Behind the cable neck of a plug's PA6 hood is a window. Close it for good, and give the cable clamp its fixed side. x runs back from the plug's mouth, z up from the pin axis.

- Window: z -45.5 to -24; half widths 17 mm at the bottom, 17.5 at z -38, 19 at -33, 21.5 at the top. Its seat passes x 104 at z -32 and leans back 7° going up. Outside, continue the hood's surface, supplied with this note.
- Clamp bar: 7.6 high about z -32; legs 22.6 apart, ending at x 101 when closed and x 88 when open. Two M3 × 20 screws from behind at y ±14.8 pull it toward you, 500 N each.
- Cable: vertical, 11 to 22 mm. It pulls with 100 N, shared with the bar.

The screws are unearthed and can be touched, so loose cores above must stay off them. Splash-proof; 50,000 a year.

The joint must be permanent and splash-proof, so the cap is moulded in the hood's own PA6 and welded ultrasonically. It is 0.15 mm oversize round the window; that stock melts as the cap is driven onto its seat.

Two pads, 3 mm thick, take the clamp screws, with wells that sink their heads. Between the pads run two ribs, 5 mm apart, which rise to a saddle of 11.3 mm radius, enough for a 22 mm cable. They fit between the bar's legs and grip the jacket on narrow edges. The rest of the inside is hollowed, which keeps the moulding from growing thick behind its curved outer face.

A shelf about 1.5 mm above the bar reaches forward to x 86. It still covers the legs by 2 mm when the bar is wide open, so cores cannot drop onto the screws. It is forked round the cable, and it leads the cap into the window before welding.

CAD program (build123d, mm):

```python
"""Neck cap."""

from functools import cache
from math import cos, radians, sin, sqrt, tan
from build123d import *

DRAFT = 0.6
PLAY = 0.2
UP = (Align.CENTER, Align.CENTER, Align.MIN)
COLLAR_R, COLLAR_X = 35.5, 50.5
SMALL_HOLE = 3.2
RIM_X, TAPER, ROUND = COLLAR_X + PLAY, 1.4, 1.5
CREST_Z, CREST_R, CREST_X, CREST_SLOPE = 11.5, 31.2, 97, 34
HOLLOW = [(88.5, 31, -25), (87.5, 21, 10), (86.5, 18, 45)]  # deepest line of a finger hollow
HOLLOW_A, HOLLOW_B = 22.5, 16  # half axes of its section
END_X = 114.5  # foot of the leaning back
BACK = [(-60, END_X, 14), (45, 100.5, 3)]  # height, x, bulge
NECK_R, NECK_X, NECK_Z, NECK_TILT = 21.5, 91, -54.4, 10
BLEND_X, BLEND_FORE, BLEND_AFT = 87, 35.5, 26  # oblong where the neck meets the barrel
BLEND_ANGLE, BLEND_FULL = 55, 6  # its reach round the barrel, and its squareness
KNEE, KNEE_DROP = 20, 1.5  # height at which the neck flares
NECK = Pos(NECK_X, 0, NECK_Z) * Rot(0, -NECK_TILT, 0)
GATE_LAND = 0.4  # small flat for the gate under the neck's lowest point
AXIS_Z = NECK_R * sin(radians(NECK_TILT)) - NECK_Z - GATE_LAND
WALL = 2.5
WELL_R, WELL_L = 3, 11
DECK_Z = -48
THROAT = [(DECK_Z + WALL, 68.5, 80, 17), (-38, 62.5, 73, 17.5), (-33, 60, 69, 19), (-24, 60, 67, 21.5)]  # height, nose, shoulder, half width
LEDGE_Y, LEDGE_T = 13.8, 2  # the clamp bar slides on two ledges, which take the cable's pull
CAP_X, CAP_TILT = 104, 7  # its seat, which leans the opposite way to the back
WELD_STOCK = 0.15  # a shear joint all round, which melts as the cap is driven onto its seat
CLAMP_X, CLAMP_Y, CLAMP_Z, CLAMP_PAD_T = 101, 14.8, -32, 3  # the clamp is tightened from behind, once the plug is shut
SADDLE_X, SADDLE_W, SADDLE_H, RIB_T, RIB_PITCH = 99, 18, 3, 1.8, 5
SHELF_X, SHELF_Z, SHELF_W = 86, -26, 41.2  # a shelf over the bar's legs keeps the cores off the clamp screws
CAP_HOLLOW = [(-47, 15.3, 7.8), (-38, 15.8, 7.4), (-23, 20, 6.2)]  # height, half width, depth
BAR_W = 7.6
ARCH_R = 11.3


def lean(height):
    return height * tan(radians(DRAFT))


def barrel_r(x):
    return COLLAR_R - (x - RIM_X) * tan(radians(TAPER))


def finger_hollows():
    with BuildPart() as hollows:
        for x, y, z in HOLLOW:
            with BuildSketch(Plane.XY.offset(z)), Locations((x, y + HOLLOW_B)):
                Ellipse(HOLLOW_A, HOLLOW_B)
        loft()
        mirror(about=Plane.XZ)
    return hollows.part


def behind_back(wall=0):
    """All that lies behind the hood's leaning, bulged back."""
    w = COLLAR_R + 0.5
    with BuildPart() as behind:
        for z, x, bulge in BACK:
            with BuildSketch(Plane((x - wall, 0, z))):
                with BuildLine():
                    ThreePointArc((-bulge, w), (0, 0), (-bulge, -w))
                    Polyline((-bulge, -w), (30, -w), (30, w), (-bulge, w))
                make_face()
        loft()
    return behind.part


def neck_blend():
    """The round neck, flaring up into a rounded oblong on the barrel's underside."""
    rails = []
    for angle in range(0, 360, 10):
        c, s = cos(radians(angle)), sin(radians(angle))
        k = (abs(c) ** BLEND_FULL + abs(s) ** BLEND_FULL) ** (-1 / BLEND_FULL)
        x = BLEND_X + (BLEND_AFT if c > 0 else BLEND_FORE) * k * c
        r = barrel_r(x) - 0.1
        y = r * sin(radians(BLEND_ANGLE)) * k * s
        end, knee = ((NECK * Pos(NECK_R * c, NECK_R * s, h)).position for h in (0, KNEE - KNEE_DROP * c))
        rails.append(Edge.make_bezier(end, knee, (x, y, -sqrt(r * r - y * y))))
    rings = [Wire([Edge.make_spline([rail @ (i / 6) for rail in rails], periodic=True, parameters=range(len(rails) + 1))]) for i in range(7)]
    lid = Shell.make_loft([rings[-1], Vertex(BLEND_X, 0, 0)], ruled=True)
    return Solid(Shell([Face(rings[0]), *Shell.make_loft(rings).faces(), *lid.faces()]))


@cache
def hood_outside():
    flare = 20
    with BuildPart() as hood:
        with BuildSketch(Plane.XZ):
            Polygon((RIM_X, 0), (RIM_X, -COLLAR_R), (END_X, -barrel_r(END_X)), (END_X, 0), align=None)
        revolve(axis=Axis.X)
        # grip crest, behind which the lid of the socket hooks
        with BuildSketch(Plane.XZ) as crest:
            Polygon((CREST_X - flare, CREST_Z), (CREST_X - flare, CREST_Z - CREST_R + flare * tan(radians(CREST_SLOPE))),
                    (CREST_X, CREST_Z - CREST_R), (END_X, CREST_Z - CREST_R), (END_X, CREST_Z), align=None)
            fillet(crest.vertices().sort_by(Axis.X)[2], 3)
        revolve(axis=Axis((0, 0, CREST_Z), (1, 0, 0)))
        fillet(hood.edges().sort_by_distance((CREST_X - 12, 0, COLLAR_R))[0], 6)
        add(neck_blend())
        add(behind_back(), mode=Mode.SUBTRACT)
        add(finger_hollows(), mode=Mode.SUBTRACT)
        x, y, z = HOLLOW[1]
        cut_faces = [hood.faces().sort_by_distance(p)[0] for p in ((x, y, z), (x, -y, z), (END_X, 0, 0))]
        fillet(Compound(cut_faces).edges(), ROUND)
        fillet(hood.faces().sort_by(Axis.Z)[0].edges(), 0.8)
        split(bisect_by=Plane.XY.offset(-AXIS_Z))
    return hood.part


@cache
def throat_room(stock=0):
    """Cores the blend out above the deck and houses the clamp. Its rear end is the cap's window and seat."""
    with BuildPart() as room:
        for (z, nose, shoulder, w), out in zip(THROAT, (-1, 0, 0, 1)):
            seat = CAP_X + (z - CLAMP_Z) * tan(radians(CAP_TILT))
            side = [(shoulder, w + stock - lean(seat - shoulder)), (seat, w + stock), (seat, COLLAR_R), (END_X, COLLAR_R)]
            with BuildSketch(Pos(NECK_X, 0, z + out * stock) * Rot(0, -out * DRAFT, 0) * Pos(-NECK_X, 0, 0)):
                with BuildLine():
                    walls = Polyline(*side, *[(x, -y) for x, y in reversed(side)])
                    ThreePointArc(walls @ 1, (nose, 0), walls @ 0)
                make_face()
        loft(ruled=True)
        # ledges
        with BuildSketch(Plane.YZ.offset(RIM_X)), Locations((0, CLAMP_Z - BAR_W / 2 - PLAY - LEDGE_T / 2)):
            with GridLocations(LEDGE_Y + COLLAR_R, 0, 2, 1):
                Rectangle(COLLAR_R - LEDGE_Y, LEDGE_T + 2 * lean(NECK_X - RIM_X))
        extrude(amount=CLAMP_X - PLAY - RIM_X, taper=DRAFT, mode=Mode.SUBTRACT)
    return room.part


def screw_well(pad):
    """A screw's hole through a pad, and the well for its head, along z."""
    with BuildPart() as well:
        Cylinder(SMALL_HOLE / 2, pad, align=UP)
        with Locations((0, 0, pad)):
            Cone(WELL_R, WELL_R + lean(WELL_L), WELL_L, align=UP)
    return well.part


def clamp_screw_places():
    return Locations([Plane.YZ.offset(CLAMP_X) * Pos(y, CLAMP_Z) for y in (CLAMP_Y, -CLAMP_Y)])


def cap_wells():
    with BuildPart() as wells, clamp_screw_places():
        add(screw_well(CLAMP_PAD_T))
    return wells.part


def cap_front():
    """The cap as seen from inside: a tongue each side for the weld, two screw pads, the saddle and the shelf."""
    depth = END_X - CLAMP_X
    with BuildPart() as cap:
        add(throat_room(WELD_STOCK))
        split(bisect_by=Plane.YZ.offset(CLAMP_X))
        for z, w, hollow in CAP_HOLLOW:
            with BuildSketch(Plane((CLAMP_X - 1, 0, z))):
                Ellipse(hollow + 1, w, rotation=180)
        loft(ruled=True, mode=Mode.SUBTRACT)
        with clamp_screw_places():
            Cone(WELL_R + 1, WELL_R + 1 + lean(depth), depth, align=UP)
        # two ribs from pad to pad, which rise to the saddle between the bar's legs
        for x, width in ((CLAMP_X, 2 * CLAMP_Y), (SADDLE_X - SADDLE_H, SADDLE_W)):
            with BuildSketch(Plane.YZ.offset(END_X)), Locations((0, CLAMP_Z)), GridLocations(0, RIB_PITCH, 1, 2):
                Rectangle(width, RIB_T + 2 * lean(END_X - SADDLE_X))
            extrude(amount=x - END_X, taper=DRAFT)
        with Locations((SADDLE_X - ARCH_R, 0, CLAMP_Z)):
            Cylinder(ARCH_R, 3 * RIB_PITCH, mode=Mode.SUBTRACT)
        # shelf, forked round the cable; it also leads the cap into its window
        with BuildPart():
            with BuildSketch(Plane.YZ.offset(END_X)), Locations((0, SHELF_Z)):
                Rectangle(SHELF_W, RIB_T)
            extrude(amount=SHELF_X - END_X, taper=DRAFT)
            with BuildSketch(Plane((SHELF_X, 0, SHELF_Z))):
                SlotOverall(2 * (CLAMP_X - SHELF_X), 2 * ARCH_R)
            extrude(amount=RIB_T, both=True, mode=Mode.SUBTRACT)
    return cap.part


with BuildPart() as cap:
    add(cap_front())
    add(hood_outside(), mode=Mode.INTERSECT)
    add(cap_wells(), mode=Mode.SUBTRACT)

result = cap.part
```
